Second idler of a servo gear train, free on a fixed 1.0 mm steel pin. The pin stands on the roof of a round boss, and this roof is the height datum. The boss is 4.9 mm across at the top and widens downward by 3° a side.

The driving pinion is 6.4 mm away and spans -1.05 to 1.1: 11 teeth, module 0.25, shift +0.5. The hub below it, 4.8 mm across, ends at -1.05. The driven wheel turns on that same axis, from 1.15 to 3.35: 24 teeth, module 0.4, shift +0.11, in PBT-GF30. Reductions are 40:11 in and 24:7 out, with 20° teeth.

A thrust face of the cover lies at 3.5, with a counterbore 1.7 wide and 0.35 deep. The gear carries 43 mN m at stall and runs at up to 730 rpm, greased, in damp air. Annual quantity 200,000.

About half of the driving pinion lies beside the boss, so a flat wheel on top of the roof would miss much of its face. I make the gear a bell. Its underside is hollowed 0.85 mm deep and 5.5 mm across, and the wheel hangs round the boss with about 0.2 mm to spare. The wheel is 1.65 mm thick, which leaves a 0.8 mm web over the hollow.

The seven-tooth pinion above carries 43 mN m at a radius of 1.4 mm, or about 31 N. That calls for a glass-filled grade, and PA6-GF30 also gives an unlike partner to the PBT wheel. A shift of +0.45 thickens the teeth at the root and leaves 0.59 mm round the bore.

The bore is 1.02 mm and 3.4 mm long, enough to keep the wheel from tilting. A ring gate on the pinion's end feeds all teeth alike, and its mark runs in the cover's counterbore.

The part in build123d (millimetres):

```python
"""Second gear, upright as fitted. Its z = 0 is the wheel's underside, 0.8 below the boss's roof; TOWER_TOP (that roof) and GEAR_1_Z (the underside of the driving gear) count from the underside of the servo's case."""

import math
from build123d import *

DRAFT, SHUT_OFF_DRAFT = 0.55, 3
LEAD_IN = 0.2
MESH_2 = (0.25, 11, 40, 0.5, -0.4, 20, 0.35)
MESH_3 = (0.4, 7, 24, 0.45, 0.11, 20, 0.25)
PINION_ADDENDUM, WHEEL_ADDENDUM = 0.85, 0.95  # in modules; short tips keep their land
BACKLASH = 0.05
PIN_PLAY = 0.02
GAP = 0.05
WHEEL_GAP = 0.25
SECOND_PIN_D = 1
TOWER_TOP = 20.4
GEAR_1_Z = 17.95
GEAR_1_HUB_H = 1.4
GEAR_2_FACE, GEAR_2_H, BELL_R = 1.65, 4.25, 2.75
GEAR_2_Z = GEAR_1_Z + GEAR_1_HUB_H + WHEEL_GAP
UP = (Align.CENTER, Align.CENTER, Align.MIN)
DOWN = (Align.CENTER, Align.CENTER, Align.MAX)


def level(z):
    return Plane.XY.offset(z)


def polar(radius, degrees):
    return radius * math.cos(math.radians(degrees)), radius * math.sin(math.radians(degrees))


def top_edges(shape):
    return shape.edges().group_by(Axis.Z)[-1]


def bottom_edges(shape):
    return shape.edges().group_by(Axis.Z)[0]


def round_boss(x, d, z0, z1, edge_r, angle=DRAFT):
    """A drafted boss on the centre line, d at its root z0, rounded at its free end z1."""
    height = abs(z1 - z0)
    with BuildPart() as boss:
        with Locations(Location((x, 0, z0), (0 if z1 > z0 else 180, 0, 0))):
            Cone(d / 2, d / 2 - height * math.tan(math.radians(angle)), height, align=UP)
        fillet(top_edges(boss) if z1 > z0 else bottom_edges(boss), edge_r)
    return boss.part


def bore(d, depth, lead_in=LEAD_IN):
    """The cutter for a hole that goes down from its origin, with a lead-in at the mouth."""
    with BuildPart() as cutter:
        Cylinder(d / 2, depth, align=DOWN)
        Cone(d / 2, d / 2 + lead_in, lead_in, align=DOWN)
    return cutter.part


def teeth(z, module, count, shift, pressure_angle, addendum, dedendum, gap_at_left):
    """An involute outline whose roots are one arc, tangent to both flanks: a tooth points to +x, or a gap to -x."""
    alpha, pitch_r = math.radians(pressure_angle), module * count / 2
    base_r, tip_r, root_r = pitch_r * math.cos(alpha), pitch_r + module * (addendum + shift), pitch_r - module * (dedendum - shift)
    thickness = math.pi / 2 + 2 * shift * math.tan(alpha) - BACKLASH / module / 2

    def roll(r):
        return math.acos(base_r / max(r, base_r))

    def half_angle(r):
        return math.degrees(thickness / count + math.tan(alpha) - alpha - math.tan(roll(r)) + roll(r))

    def arc_floor(r):
        """How deep the arc reaches that leaves the flanks at radius r."""
        half_gap = math.pi / count - math.radians(half_angle(r))
        return r * math.cos(half_gap) - r * math.sin(half_gap) * math.tan(math.pi / 4 - (half_gap + roll(r)) / 2)

    foot_r = root_r
    while arc_floor(foot_r) < root_r:
        foot_r += 0.001
    start_r = base_r if foot_r < base_r - 0.02 else foot_r
    flank = [(r, half_angle(r)) for r in (start_r, 0.6 * start_r + 0.4 * tip_r, tip_r)]
    step, foot = 360 / count, half_angle(start_r)
    with BuildSketch(level(z)) as plan:
        with BuildLine():
            for k in range(count):
                at = k * step + (180 + step / 2 if gap_at_left else 0)
                for side in (-1, 1):
                    ThreePointArc([polar(r, at + side * a) for r, a in flank])
                    if start_r > foot_r:
                        Line(polar(foot_r, at + side * foot), polar(start_r, at + side * foot))
                ThreePointArc(polar(tip_r, at - flank[-1][1]), polar(tip_r, at), polar(tip_r, at + flank[-1][1]))
                ThreePointArc(polar(foot_r, at + foot), polar(root_r, at + step / 2), polar(foot_r, at + step - foot))
        make_face()
    return plan.sketch


def pinion_teeth(z, mesh, gap_at_left=False):
    module, count, _, shift, _, pressure_angle, root_play = mesh
    return teeth(z, module, count, shift, pressure_angle, PINION_ADDENDUM, WHEEL_ADDENDUM + root_play, gap_at_left)


def wheel_teeth(z, mesh, gap_at_left=False):
    module, _, count, _, shift, pressure_angle, root_play = mesh
    return teeth(z, module, count, shift, pressure_angle, WHEEL_ADDENDUM, PINION_ADDENDUM + root_play, gap_at_left)


hollow = TOWER_TOP + GAP - GEAR_2_Z
with BuildPart() as gear:
    extrude(wheel_teeth(0, MESH_2), GEAR_2_FACE)
    extrude(pinion_teeth(GEAR_2_FACE, MESH_3), GEAR_2_H - GEAR_2_FACE)
    add(round_boss(0, 2 * BELL_R, 0, hollow, LEAD_IN, SHUT_OFF_DRAFT), mode=Mode.SUBTRACT)
    with Locations(Location((0, 0, hollow), (180, 0, 0))):
        add(bore(SECOND_PIN_D + PIN_PLAY, GEAR_2_H - hollow), mode=Mode.SUBTRACT)

result = gear.part
```
